- Outer column of a salon chair's hydraulic pump. It holds the oil and is in full view, so it must look like polished gold.
- Datum: top of the base, z = 0.
- Lower block: 73.1 mm across, z = 0 to 70, with an O-ring at 6 to 8.65 mm.
- Upper head: 73.1 mm across, from z = 199 up, with an O-ring at 208.5 to 211.15 mm. Both rings stand proud of their grooves.
- The tube must keep block and head 129 mm apart while two bolts pull them together with 22 kN. Both have 0.5 mm edge chamfers.
- Pump parts between them reach 34.5 mm from the axis.
- A moulded cover, 77.8 mm outside and 73.8 mm inside, rests on the tube's end at z = 214.
- A client on the front edge of the seat bends the column by up to 415 N m.
- 1,500 a year.

Mild steel tube, 76.2 mm outside with a 3.175 mm wall, serves as spacer, oil tank and visible column at once. Its 69.85 mm stock bore just clears the pump parts.

Both ends are bored to 73.2 mm for block and head. The stock bore left between them forms two shoulders exactly 129 mm apart, so no separate spacer is needed. After the neighbours' chamfers each shoulder bears on about 250 mm². The bolts put about 90 MPa there and the client adds about 94 MPa at one side, which S235 carries. The other side then just parts, so a loaded sample should be checked.

Each mouth opens to 74.8 mm over 3 mm, a 15° lead-in that squeezes the O-rings gently instead of cutting them.

The tube starts 0.5 mm above the base, so the block takes the load there. It is sawn, bored, polished and plated gold.

CAD program (CadQuery, mm):

```python
"""Reservoir tube."""

import cadquery as cq

TUBE_D, TUBE_WALL, TUBE_GAP, TUBE_TOP = 76.2, 3.175, 0.5, 214
TUBE_BORE = 73.2
MOUTH_D = 74.8
MOUTH_L = 3
BLOCK_H = 70
HEAD_Z = 199

# (diameter, z) corners of the wall
profile = [
    (TUBE_D, TUBE_GAP),
    (TUBE_D, TUBE_TOP),
    (MOUTH_D, TUBE_TOP),
    (TUBE_BORE, TUBE_TOP - MOUTH_L),
    (TUBE_BORE, HEAD_Z),
    (TUBE_D - 2 * TUBE_WALL, HEAD_Z),
    (TUBE_D - 2 * TUBE_WALL, BLOCK_H),
    (TUBE_BORE, BLOCK_H),
    (TUBE_BORE, TUBE_GAP + MOUTH_L),
    (MOUTH_D, TUBE_GAP),
]

result = (
    cq.Workplane("XZ")
    .polyline([(d / 2, z) for d, z in profile])
    .close()
    .revolve(360, (0, 0, 0), (0, 1, 0))
)
```
